- This part forms the top of a manipulator's column and gives two rollers a true round track.
- Below: a column tube, 152 mm outside and 136 mm inside, sawn square. The outside must run on without a step.
- Rollers: 42 mm in diameter and 39.5 mm long, with 1 mm edge chamfers, centred 155 mm below the top face and 80 degrees apart. Each presses inward with up to 8.0 kN and travels through 291 degrees.
- Top: a disc 131.6 mm across and 14 mm thick sits flush in the end. It carries the swing pin, which must be coaxial with the track. Once the disc is welded in, it is faced, and bored for the pin, true to the track.
- A swing stop 12 mm thick is fixed outside, 35 to 47 mm below the top.
- Dusty room, hand-pace motion, 200 a year.

Drawn tube isn't round enough for rollers, so the track gets a turned length of its own: S355 thick tube, 152 mm outside and 210 mm long. This puts the joint with the column 35 mm below the rollers' lower ends.

The bore is 127 mm. That leaves a 12.5 mm wall, against the column's 8 mm, where the rollers press. A spigot of 135 x 12 mm enters the column's 136 mm bore, centres the head and backs the butt weld, which is dressed flush. A square shoulder would leave that weld no groove: dressed flush, it would hold by only about 3 mm of the column's 8 mm wall. So the head's lower outer edge has a 45-degree bevel 7 mm deep, which leaves a root of 1 mm for the weld to melt through. The weld reaches up to 28 mm below the rollers' lower ends.

The disc's seat is 132 mm wide and 14 mm deep. It is turned with the finished track held in soft jaws, so that both share one axis.

A roller's 37.5 mm of tread presses with about 690 MPa at the contact. S355 begins to yield under the surface at about 600 MPa, so an endurance test must show whether the track lasts. It stays unpainted.

The model, in build123d:

```python
"""Column head. The origin is on the axis, at the shoulder that meets the column; the top face is at z = 210. Its spigot backs the butt weld to the column, which is dressed flush. The rollers' track is left bare."""

from build123d import *

LEAD = 0.5  # lead-in chamfer
COLUMN_D = 152
HEAD_L, HEAD_BORE, HEAD_SPIGOT = 210, 127, (135, 12)  # the column's top is a turned length of its own, so that the rollers have a true track
HEAD_BEVEL = 7  # groove for the butt weld; it leaves a root of 1 mm against the column's 8 mm wall
CAP_SEAT, CAP_T = 132, 14
UP, DOWN = (Align.CENTER, Align.CENTER, Align.MIN), (Align.CENTER, Align.CENTER, Align.MAX)


def rims(part, radius, *heights):
    """The circular edges of that radius at those heights."""
    return [e for e in part.edges().filter_by(GeomType.CIRCLE) if abs(e.radius - radius) < 1e-4 and any(abs(e.arc_center.Z - z) < 1e-4 for z in heights)]


with BuildPart() as head:
    Cylinder(COLUMN_D / 2, HEAD_L, align=UP)
    Cylinder(HEAD_SPIGOT[0] / 2, HEAD_SPIGOT[1], align=DOWN)
    Hole(HEAD_BORE / 2)
    with Locations((0, 0, HEAD_L)):
        Hole(CAP_SEAT / 2, CAP_T)
    chamfer(rims(head, HEAD_SPIGOT[0] / 2, -HEAD_SPIGOT[1]) + rims(head, CAP_SEAT / 2, HEAD_L), 2 * LEAD)
    chamfer(rims(head, COLUMN_D / 2, HEAD_L), 4 * LEAD)
    chamfer(rims(head, COLUMN_D / 2, 0), HEAD_BEVEL)

result = head.part
```
